Twelve panels of each mannequin are pushed out by a small screw drive, and every drive needs a piece that joins screw, guide rods and panel. That makes 1,200 a year.

Datum: the screw's axis, and the face toward the panel. The screw ends in an M4 thread 7.5 mm long. Two 8 mm guide rods with M6 threads, 11 mm long, run parallel to it, 22 mm above and below. The panel's boss, 17 mm wide and 37 high, lies on the face and is held by two M4 screws 12.5 mm above and below the axis, which reach 7 mm in.

Behind it is the drive's block, 30 mm wide and 62 high. A 4 mm inductive sensor looks out of it, 10 mm to one side and 25 mm up, and must see metal at the inner end of the travel. Thrust is up to 125 N on the axis, and at the outer end of the travel the rods' heads stop it.

Everything lies on one line, so a flat bar does the job: 17 mm wide like the boss, and 58 mm long to take in both rods. Only the sensor is off the line. A flag at one end reaches out to 14 mm from the axis and covers it, still inside the block's outline.

The thickness is 8 mm. It gives the M6 threads 1.3 diameters and holds the whole thread of the screw's end. The rods' ends stand 3 mm out of the face, but past the boss. At the outer stop, thrust bends the bar between the rods: 125 N x 44 / 4 = 1.4 N m over the 13 mm left beside the centre hole is 10 MPa.

At 1,200 a year, nesting outlines on 8 mm aluminium 6061 plate and laser-cutting them is quicker than milling. The five threads are then drilled and tapped in one jig, as their pitch decides whether the rods run freely. The corners have 2 mm radii, and tumbling removes the burrs.

CAD program (build123d, mm):

```python
"""Crosshead, lying flat: the screw's axis is z, the face toward the panel is z = 0, and the brief's "up" is y."""

from build123d import *

BLOCK_W = 30
ROD_Z = 22
CROSSHEAD_T, CROSSHEAD_W, CROSSHEAD_H, SEAT_SCREW = 8, 17, 58, 12.5
DOWN = (0, 0, -1)
ON_END = (Align.CENTER, Align.CENTER, Align.MIN)


def facing(point, way):
    """A place whose z points that way."""
    return Plane(point, z_dir=way).location


def drill(spots, way, d, depth):
    with Locations(*[facing(p, way) for p in spots]):
        Cylinder(d / 2, depth, align=ON_END, mode=Mode.SUBTRACT)


thread = 4

with BuildPart() as head:
    with BuildSketch() as outline:
        Rectangle(CROSSHEAD_W, CROSSHEAD_H)
        with Locations((0, CROSSHEAD_H / 2)):
            Rectangle(BLOCK_W / 2 - 1, 10, align=(Align.MIN, Align.MAX))
        fillet(outline.vertices(), 2)
    extrude(amount=-CROSSHEAD_T)
    for d, spots in ((6, (-ROD_Z, ROD_Z)), (4, (-SEAT_SCREW, SEAT_SCREW)), (thread, (0,))):
        drill([(0, y, 0) for y in spots], DOWN, d, CROSSHEAD_T)

result = head.part
```
